The foot of a walking exoskeleton hangs on this piece, which also houses the ankle's two springs. Datum: ankle axis; X forward, Y up.

- Shank link: 12 mm thick, on a 12 mm pin in bushes 14 × 7 with 1 mm flanges. Its boss has radius 12; two lobes, radius 9, centre on (±22, 10). Each lobe holds a roller, radius 10, on the same centre, which presses a plunger. It swings 20° toward the toe and 30° toward the heel.
- Plungers at X ±22: 12 mm noses up to Y 0, heads 3 mm thick. They must be caught when the foot is square.
- Springs on the tread: front for a 25 mm bore, 61.5 long, 402 N; rear for a 20 mm bore, 58 long, 192 N.
- Tread top: Y −80, M6 holes at X −44.5, −5.5 and 44.5.
- Heel band: 15 mm inboard of the link's middle, M5 threads at X 5.5 and 55, Y −71.
- A toe load of 132 N m makes the pin pull upward on this piece with 4.7 kN.
- Street dust, drizzle.
- 120 a year, left and right.

Fork, spring housing and foot mount meet within 94 mm of height, so one block of 7075 plate, milled from four sides and hard anodised, replaces a bolted stack. At 120 a year a forging die would not pay.

The band lies 15 mm from the link's middle, so the stirrup is 30 mm thick and symmetrical. With its band screws sunk on both faces, one part fits either foot. The fork's gap is 14.2 mm. Each 7.9 mm ear takes half of 4.7 kN: 2,350 / (14 × 6) = 28 MPa under its bush.

The block is 74 mm wide, which leaves 2.5 mm of wall outside the front spring; between its bore and the band hole at X 5.5 there is 1.25 mm. Springs and plungers enter from below. A 6 mm roof over each bore, with a 12.2 mm hole for the nose, catches the plunger's head. The fork's lower floor runs to X 12 and thins the front roof to 2.5 mm at its rear edge.

Drizzle creeps in past the noses, and without a drain it would stay in the bores, which the tread shuts. So a groove 3 mm wide and 2 mm deep runs across the underside through each spring bore, out to both faces, since either may be the outer one.

The fork's floor is at −13, where it clears the boss by 1 mm and the rear roller, at 30°, by 0.7 mm. Over the front spring it rises to −9.5, enough for a 20° swing. Two lugs, 16 mm high, carry the outer tread screws.

The model, in CadQuery:

```python
"""Stirrup. The same for both feet; the plungers and springs go in from below."""

import math
import cadquery as cq

ANKLE_HEIGHT = 93
LINK_T = 12
STIRRUP_T, STIRRUP_W, EAR_R, FORK_FLOOR, FORK_PLAY = 30, 74, 14, -13, 0.1
LUG_FROM, LUG_TO, LUG_H = -52, 62, 16
BUSH_D = 14
BUSH_FLANGE = (20, 1)
FORK_GAP = LINK_T + 2 * (BUSH_FLANGE[1] + FORK_PLAY)
SPRING_X = 22
ANKLE_BOSS_R = 12
ANKLE_SPRINGS = {"toe": dict(front=1, way=25, fitted=61.5), "heel": dict(front=-1, way=20, fitted=58)}  # die springs ISO 10243, 25 x 64 and 20 x 64
NOSE_D = 12
PLUNGER_HEAD_T = 3
PLUNGER_PLAY = 0.2
TOE_FLOOR = -9.5
SOLE_T = 5
FOOT_PLATE_T = 8
BAND_SCREW_SUNK = 4
FOOT_PLATE_Z = SOLE_T - ANKLE_HEIGHT
TREAD = FOOT_PLATE_Z + FOOT_PLATE_T
BAND_SCREWS, BAND_SCREW_Z, STIRRUP_SCREWS, STIRRUP_HOLE_DEPTH = (5.5, 55), TREAD + 9, (-44.5, -5.5, 44.5), 17
CLEARANCE = {2: 2.4, 2.5: 2.9, 3: 3.4, 4: 4.5, 5: 5.5, 6: 6.6, 8: 9}
COUNTERBORE_M5 = 10
DRAIN_W, DRAIN_H = 3, 2  # grooves that let water out of the spring bores, which the tread shuts


def polar(radius, angle):
    return radius * math.cos(math.radians(angle)), radius * math.sin(math.radians(angle))


def stirrup_block():
    """X forward, Y up: two lugs on the tread, the block round the springs, and the ears of the fork."""
    half, lug = STIRRUP_W / 2, TREAD + LUG_H
    slope = math.degrees(math.atan2(FORK_FLOOR, half) + math.acos(EAR_R / math.hypot(half, FORK_FLOOR)))
    x, y = polar(EAR_R, slope)
    return (
        cq.Workplane("XY")
        .moveTo(LUG_FROM, TREAD)
        .lineTo(LUG_TO, TREAD)
        .lineTo(LUG_TO, lug)
        .lineTo(half, lug)
        .lineTo(half, FORK_FLOOR)
        .lineTo(x, y)
        .threePointArc((0, EAR_R), (-x, y))
        .lineTo(-half, FORK_FLOOR)
        .lineTo(-half, lug)
        .lineTo(LUG_FROM, lug)
        .close()
        .extrude(STIRRUP_T)
        .edges("|Z")
        .edges(cq.selectors.BoxSelector((-half - 1, lug - 1, -1), (half + 1, lug + 1, STIRRUP_T + 1)))
        .fillet(6.5)
        .faces("<X or >X")
        .edges(">Y")
        .fillet(3)
    )


UNDER_STIRRUP = cq.Plane(origin=(0, 0, STIRRUP_T / 2), xDir=(1, 0, 0), normal=(0, 1, 0))
CAGES = {which: TREAD + spring["fitted"] + PLUNGER_HEAD_T for which, spring in ANKLE_SPRINGS.items()}
STIRRUP_BAND_HOLES = [(x, BAND_SCREW_Z) for x in BAND_SCREWS]


def under(height):
    """A workplane square to the springs, at a height over the ankle axis."""
    return cq.Workplane(UNDER_STIRRUP).workplane(offset=height)


def fork_levels():
    """The room over each floor of the fork."""
    out = STIRRUP_W / 2 + 8
    return [
        under(floor).center((end - out) / 2, 0).rect(end + out, FORK_GAP).extrude(EAR_R - floor).edges("|Y").fillet(5.5)
        for floor, end in ((TOE_FLOOR, out), (FORK_FLOOR, ANKLE_BOSS_R))
    ]


stirrup = stirrup_block()
for gap in fork_levels():
    stirrup = stirrup.cut(gap)
stirrup = stirrup.cut(cq.Workplane("XY").circle(BUSH_D / 2).extrude(STIRRUP_T))
stirrup = stirrup.cut(cq.Workplane("XY").pushPoints(STIRRUP_BAND_HOLES).circle(CLEARANCE[5] / 2).extrude(STIRRUP_T))
for low in (0, STIRRUP_T - BAND_SCREW_SUNK):
    stirrup = stirrup.cut(
        cq.Workplane("XY").workplane(offset=low).pushPoints(STIRRUP_BAND_HOLES).circle(COUNTERBORE_M5 / 2).extrude(BAND_SCREW_SUNK)
    )
for which, spring in ANKLE_SPRINGS.items():
    x, cage = spring["front"] * SPRING_X, CAGES[which]
    stirrup = (
        stirrup
        .cut(under(TREAD).center(x, 0).circle(spring["way"] / 2).extrude(cage - TREAD))
        .cut(under(cage).center(x, 0).circle((NOSE_D + PLUNGER_PLAY) / 2).extrude(TOE_FLOOR - cage))
        .cut(under(TREAD).center(x, 0).rect(DRAIN_W, 2 * STIRRUP_T).extrude(DRAIN_H))
    )
stirrup = stirrup.cut(under(TREAD).pushPoints([(x, 0) for x in STIRRUP_SCREWS]).circle(6 / 2).extrude(STIRRUP_HOLE_DEPTH))

result = stirrup
```
